A thin plastic pan forms the floor of a pull-out tray for small animals and needs support from below. Two identical members carry it. Heights are from the tray's underside, lengths from the front bar's inner face, widths from the tray's centreline.

- Spans between a front and a back bar, 407 mm apart and 16 mm thick, the back one only 12 mm thick above a height of 10 mm; each can be mortised up to 8 mm deep.
- Centred 112 mm to either side of the centreline. Finger recesses in the front bar begin 160 mm out, and the mortises must stay clear of them.
- The pan's underside rests at 12 mm.
- Nothing may sag below the tray's underside, which is drawn across a rail.
- A 50 N animal can stand over the middle of one member.
- Washed with the tray, so often wet.
- 30,000 a year.

Sag decides the thickness. A spruce slat 76 mm wide and 7.5 mm thick has its underside 4.5 mm above the tray's. Under 50 N at midspan it bends by 50 × 407³ ÷ (48 × 10,000 × 2,670) = 2.6 mm, so it still clears the rail. The stress is about 7 MPa.

The width spreads the load under the pan and ends 150 mm from the centreline, which leaves room for a round-ended mortise before the finger recesses start.

The slat is 422 mm long, so each end enters its 8 mm mortise by 7.5 mm and is glued. It has no tenon shoulders: the full section goes in, and the piece needs only planing, crosscutting and paint. Its long edges are eased by 1 mm.

The part in CadQuery (millimetres):

```python
"""Tray slat.

The origin is the middle of the slat's own underside, 4.5 mm above the tray's;
x runs along the slat, y across it and z up.
"""

import cadquery as cq

FRAME_T = 16
EASE = 1
TENON_T = 7.5
END_SEAT = 7.5
DEPTH = 455
TRAY_D = DEPTH - FRAME_T
TRAY_T = 16
TRAY_INSIDE = TRAY_D - 2 * TRAY_T
SLAT_W = 76
length = TRAY_INSIDE + 2 * END_SEAT
width = SLAT_W
height = TENON_T

result = (
    cq.Workplane("XY")
    .box(length, width, height, centered=(True, True, False))
    .edges("|X")
    .fillet(EASE)
)
```
